A lifting carriage inside a robot has to carry the tower's light outer sleeve and, high above, the arm. One part links all three. Datum: the carriage's centreline, heights from its lower end.

- Carriage: a fin 9 wide and 117 high.
- The sleeve's 2 mm wall lies parallel to the fin's face and 6 away; the part fills that space. Behind it, beside the fin, a column wall is 2 away. Below it lies a rubber switching edge, whose top is 1 under the carriage's lower end.
- The arm's root bears on the sleeve from outside, centred 314 up, with six M4 screws on a 32 circle, two of them level with the centre, and an 18 cable bore.
- Leads up to 4 thick come down from above, in the same 6 mm space, and turn out through that bore.
- The stretched arm puts 17 N m on it sideways, and 19 forward.
- 100 needed per year.

Six millimetres between sleeve and fin decide the thickness, and a sideways arm bends the part just that way. So it must be wide: a plate 56 × 348 in 6061, laser-cut and then drilled, countersunk and tapped in a jig.

The weakest place is near the top of the fin, where a countersink and two threads leave about 41 mm. There 17,000 / (41 × 6² / 6) gives 69 MPa, a quarter of yield. Bent forward, on edge, the plate is far stiffer.

Six M4 screws in line fix it to the fin. Their heads are countersunk, because the sleeve lies flat on them. Four M3 threads at ±23 hold the sleeve.

The arm's six screws pass through the sleeve into M4 threads on the 32 circle, so the thin sleeve is clamped and doesn't carry the arm. An 8 mm slot, open at the top, runs down between these threads and lets the leads turn out through the bore.

The model, in build123d:

```python
"""Spine, in the robot's coordinates: z is up, the carriage's centreline lies at y = 70 and its lower end at z = 153; the sleeve's inner face is at x = 21."""

import math
from build123d import *

TOWER_AT = (78, 48)
TOWER = (118, 156)
SLEEVE_WALL = 2
EDGE_Z = (143, 152)
RAIL_Y = 70
SPINE_X, SPINE_T, SPINE_W, SPINE_Z = TOWER_AT[0] - TOWER[0] / 2 + SLEEVE_WALL, 6, 56, (EDGE_Z[1], 500)
SPINE_SCREWS = [(RAIL_Y, 178 + 16 * k) for k in range(6)]
SLEEVE_SCREWS = [(RAIL_Y + s * 23, z) for s in (-1, 1) for z in (200, 260)]
SHOULDER_AT = (-64, -80, 467)
ROOT_PCD = 32
CLEAR = {2: 2.4, 2.2: 2.6, 2.5: 2.9, 2.9: 3.4, 3: 3.4, 4: 4.5, 5: 5.5}
ADD = Mode.ADD
CUT = Mode.SUBTRACT
ORIGIN = [(0, 0)]
PLAN, SIDE = Plane.XY, Plane.YZ  # sketches in (x, y) rise along z, those in (y, z) along x
FRONT = Plane.XZ  # sketches in (x, z) rise along -y


def polar(r, degrees):
    return r * math.cos(math.radians(degrees)), r * math.sin(math.radians(degrees))


def ring(pcd, count, start=0, at=(0, 0)):
    """The points of a bolt circle."""
    return [(at[0] + x, at[1] + y) for x, y in (polar(pcd / 2, start + 360 * k / count) for k in range(count))]


def pad(sketch, start, end, mode=ADD, on=PLAN):
    """Extrudes a sketch between two heights over a plane."""
    extrude(on.offset(min(start, end)) * sketch, abs(end - start), dir=on.z_dir, mode=mode)


def rounds(d, start, end, at=ORIGIN, mode=ADD, on=PLAN):
    with BuildSketch() as circles:
        with Locations(*at):
            Circle(d / 2)
    pad(circles.sketch, start, end, mode, on)


def holes(d, start, end, at=ORIGIN, on=PLAN):
    rounds(d, start, end, at, CUT, on)


def slab(size, start, end, r=0, at=ORIGIN, mode=ADD, on=PLAN):
    with BuildSketch() as plates:
        with Locations(*at):
            RectangleRounded(*size[:2], r) if r else Rectangle(*size[:2])
    pad(plates.sketch, start, end, mode, on)


def outline(corners):
    """A polygon; a third number rounds that corner."""
    with BuildSketch() as shape:
        Polygon(*[c[:2] for c in corners], align=None)
        for x, y, r in (c for c in corners if len(c) == 3):
            fillet(shape.vertices().sort_by_distance((x, y, 0))[0], r)
    return shape.sketch


def chamfered(profile):
    """The (radius, z) points of a turned profile; a third number chamfers that corner."""
    points = []
    for k, corner in enumerate(profile):
        here = Vector(corner[:2])
        sides = [Vector(profile[(k + step) % len(profile)][:2]) - here for step in (-1, 1)]
        spots = [here + side.normalized() * corner[2] for side in sides] if len(corner) == 3 else [here]
        points += [(round(p.X, 4), round(p.Y, 4)) for p in spots]
    return points


def turned(profile, mode=ADD, on=PLAN):
    revolve(on * (FRONT * outline(chamfered(profile))), Axis(on.origin, on.z_dir), mode=mode)


def countersunk(d, face, depth, at, on=PLAN):
    """Holes for ISO 10642 heads; a negative depth goes down from the face."""
    head, shank = 1.12 * d, CLEAR[d] / 2
    seat = face + math.copysign(head - shank, depth)
    for x, y in at:
        profile = [(0, face), (head, face), (shank, seat), (shank, face + depth), (0, face + depth)]
        turned(profile, CUT, Plane(on.location * Pos(x, y)))


ROOT_ON_TOWER = (RAIL_Y, SHOULDER_AT[2])

outer, inner = SPINE_X, SPINE_X + SPINE_T
with BuildPart() as spine:
    slab((SPINE_W, SPINE_Z[1] - SPINE_Z[0]), outer, inner, 8, [(RAIL_Y, sum(SPINE_Z) / 2)], on=SIDE)
    countersunk(4, outer, SPINE_T, SPINE_SCREWS, SIDE)
    holes(4, outer, inner, ring(ROOT_PCD, 6, 0, ROOT_ON_TOWER), SIDE)
    holes(3, outer, inner, SLEEVE_SCREWS, SIDE)
    slab((8, 60), outer, inner, 3, [(RAIL_Y, SHOULDER_AT[2] + 22)], CUT, SIDE)  # cable way

result = spine.part
```
